- Sits on a spin coater's spindle above the bearings and throws stray drops of resist and solvent outward into a fixed trough.
- Datum: the face of the spindle's 11.5 mm shoulder; heights upward.
- Spindle seat: 10 mm, knurled, from 0 to 6.5. It must hold by itself.
- Trough in the bearing housing: outer wall 34 mm across, inner wall 25 mm, floor at −7.5. The inner wall ends at −1; inside it, a 16 mm opening leads to the bearings.
- Above lies a fixed ring with an 18 mm bore, its underside at 3.
- The chuck's hub, 16 mm across, begins at 7.5.
- Speed: up to 8,000 rpm (838 rad/s), with no contact with any fixed part.
- It meets PGMEA, acetone, isopropanol and water at 5 to 40 °C.
- Quantity: 100 a year.

Drops have to be kept out of a 16 mm opening without a rubbing seal. I use a small umbrella whose skirt reaches over the trough's inner wall.

- The skirt is 31 mm outside and 27.4 mm inside. That leaves 1.5 mm to the outer wall and 1.2 mm to the inner one.
- It hangs 2.5 mm below the shoulder, so it overlaps the inner wall by 1.5 mm, with 1 mm free above that wall.
- The roof falls outward from hub to rim. It stays 0.9 mm below the fixed ring at the closest point.
- The hub is 14 mm across and passes through the ring's 18 mm bore with 2 mm all round.

It is turned from acetal, which stands these solvents. The 9.92 mm bore is 0.08 mm tight on the seat: 0.08 / 9.92 × 2,800 MPa = 23 MPa, about a third of acetal's strength. The knurl bites into it as well. Skirt and bore are cut in one chucking, so the skirt runs true. At 13 m/s the rim sees only 1,410 × 13² = 0.24 MPa.

CAD program (OpenSCAD, mm):

```openscad
// Slinger. Heights start at the skirt's lower edge; the shoulder's face, the brief's datum, lies at SKIRT_DEPTH.

$fn = 96;

LEAD = 0.5;
SLINGER_D = 31;
SLINGER_H = 8.5;
SLINGER_HUB = 14;
SLINGER_BORE = 9.92;
SKIRT_ID = 27.4;
SKIRT_DEPTH = 2.5;
SLINGER_RIM_H = 4;
SLINGER_ROOF_H = 4.8;

bore = SLINGER_BORE / 2;
hub = SLINGER_HUB / 2;
skirt = SKIRT_ID / 2;
rim = SLINGER_D / 2;

// The half section (radius, height) of a round piece.
module half_section() {
    polygon([
        [bore, SKIRT_DEPTH + LEAD], [bore + LEAD, SKIRT_DEPTH],
        [skirt, SKIRT_DEPTH], [skirt, 0], [rim, 0], [rim, SLINGER_RIM_H],
        [hub, SLINGER_ROOF_H], [hub, SLINGER_H], [bore, SLINGER_H]
    ]);
}

module slinger() {
    rotate_extrude() half_section();
}

slinger();
```
